A drone's battery stands in a sheet-metal tray and is held down by two latch pins. This part lies between battery and tray.

- The battery weighs 10 kg. Its flat underside is 200 × 100 mm, with 3 mm bevels at the edges.
- The tray's floor is 204 mm long between its upturned ends, whose inner bends have a 2 mm radius, and 76 mm wide. The tray is bent from 2 mm aluminium sheet; its ends are 77 mm high and hang from the frame.
- With the latches engaged, the gap between battery and floor is 4.4 mm, as long as nothing loads the floor.
- The 6 mm latch pins sit in 6.2 mm holes in the battery. That play must not rattle in flight.
- It must stay in place when the battery is lifted out, many times a day.
- Spray and wash water reach it.
- 300 a year.

The pad has to be a spring. It fills the 4.4 mm gap and still pushes the battery up against its latch pins, which takes the 0.2 mm of play out of them.

I use 6 mm foam, pressed to 4.4 mm, a squeeze of 27%. It measures 170 × 60 mm, about 10,200 mm². The battery's 98 N alone take about 10 kPa, at which it would just float and not press on the pins. So the foam must give about 20 kPa at that squeeze, or 204 N. That sets the grade to order, and it must be closed-cell, so that it doesn't soak up spray and wash water.

On this tray 6 mm are too thin. Under 204 N the 2 mm floor sags by about 1.7 mm on average, more than the 1.6 mm by which the foam is to be squeezed. Foam (128 N/mm) and floor (about 117 N/mm) share the 1.6 mm, and only about 100 N come of it: the battery barely floats, and the play can rattle in flight. So the pad as drawn misses that need. It must be 8 mm thick, of the same grade (96 N/mm). Foam and floor then share 3.6 mm and give about 190 N: 92 N are left on the pins, and the battery stays up against them until the drone pulls about 1.9 g. Whoever puts the battery in presses it down with the same 92 N until the latches engage.

The size leaves 17 mm to each end of the tray, well clear of the bends, and 8 mm to each open edge. The whole pad lies under the flat of the battery and not under its bevels. Corners are rounded to 6 mm so that they don't peel when the battery slides in.

It is cut from strip on a steel-rule die and glued to the tray.

The part in CadQuery (millimetres):

```python
"""Tray pad."""

import cadquery as cq

TRAY_PAD = (170, 60, 6)


def flat(size, corner):
    return cq.Workplane("XY").box(*size, centered=(True, True, False)).edges("|Z").fillet(corner)


result = flat(TRAY_PAD, 6)
```
